Beside the seat for a battery cell we need a support for a height-adjustable strip, on which film is pressed and cut. Sixty a year.

Datum: the base's top and the support's face toward the film roll. An angle bracket 130 mm wide lies on that face. Two M5 screws hold it through upright slots, 90 mm apart and 25 mm above the base, their middle 1.5 mm to the right of the machine's centreline, seen from the film roll. The strip sits on the bracket and reaches back over the support, its underside 38 to 52.5 mm above the base depending on the setting. The cell's platen begins 33 mm behind the face.

A roller presses down on the strip with 55 N, up to 44 mm out from the face. Cells are charged to 4.2 V and may be knocked against the support. The base is 15 mm aluminium and can be tapped.

A live case may touch this piece, so it is phenolic laminate, milled to 30 x 250 x 38 mm. That leaves 3 mm to the platen, and the strip at its lowest just comes down to the top face.

The roller tries to tip it toward the film roll. The hold-down screws stand 15 mm behind the face, so they share 55 × 44 / 15 = 160 N, which two M5 screws carry easily. I put them 90 mm each side of the middle, outside the bracket and strip, where a key still reaches them. Their heads lie in wells 11 mm across and 18 mm deep, with 20 mm of laminate below.

The bracket's M5 threads are cut 16 mm deep, over three diameters, because laminate threads are weaker than metal ones.

The model, in OpenSCAD:

```openscad
// Riser. z = 0 is the base's top and y = 0 the machine's centreline; the face toward the film roll is at x = 15.

$fn = 96;
eps = 0.01;

PITCH = [[2, 0.4], [3, 0.5], [4, 0.7], [5, 0.8], [6, 1], [8, 1.25], [10, 1.5]];
TAP_DRILL = [[3, 2.5], [4, 3.3], [5, 4.2], [6, 5], [8, 6.8], [10, 8.5]];
CLEAR = [[2, 2.4], [3, 3.4], [4, 4.5], [5, 5.5], [6, 6.6]];
RUN_OUT = 3;  // pitches of drilled hole under a blind thread
BASE_T = 15;
FOOT_H = 20;
DECK = FOOT_H + BASE_T;
PLATEN_W = 250;
PLATEN_T = 38;
PLATEN_WELL = 11;
PLATEN_SINK = 18;
LAMINATE_R = 1.5;
TABLE = DECK + PLATEN_T;
LOCATOR_Y = 56;
LOCATOR_W = 14;
RISER_L = 30;
RISER_HOLES = [for (y = [-90, 90]) [0, y]];
CELL_T = 15;
STRIP_OVER = 0.5;  // the strip is set a little over the cell's top, so the roller steps down on to the cell
STRIP_T = 12;
BRACKET_SPAN = 90;
BRACKET_DOWN = 16.5;
BRACKET_TAP = 16;
FILM_Z = TABLE + CELL_T + STRIP_OVER;
BRACKET_Z = FILM_Z - STRIP_T;
FILM_W = 95;
FILM_Y = LOCATOR_Y - (LOCATOR_W + FILM_W) / 2;  // flush with the cell's end at the locator; the margin folds over its other end
SIDES = [-1, 1];
RISER_TAPS = [for (s = SIDES) [RISER_L / 2, FILM_Y + s * BRACKET_SPAN / 2, BRACKET_Z - BRACKET_DOWN - DECK]];

// Holes go down from z = 0.
module blind(d, depth) {
    translate([0, 0, -depth])
        cylinder(d = d, h = depth + eps);
}

module tapped(m, depth) {
    blind(m, depth);
    blind(lookup(m, TAP_DRILL), depth + RUN_OUT * lookup(m, PITCH));
}

module slab(length, width, thickness, corner) {
    linear_extrude(thickness)
        offset(r = corner)
            square([length - 2 * corner, width - 2 * corner], center = true);
}

difference() {
    slab(RISER_L, PLATEN_W, PLATEN_T, LAMINATE_R);
    for (p = RISER_HOLES)
        translate([p[0], p[1], PLATEN_T]) {
            blind(lookup(5, CLEAR), PLATEN_T + eps);
            blind(PLATEN_WELL, PLATEN_SINK);
        }
    for (p = RISER_TAPS)
        translate(p)
            rotate([0, 90, 0])
                tapped(5, BRACKET_TAP);
}
```
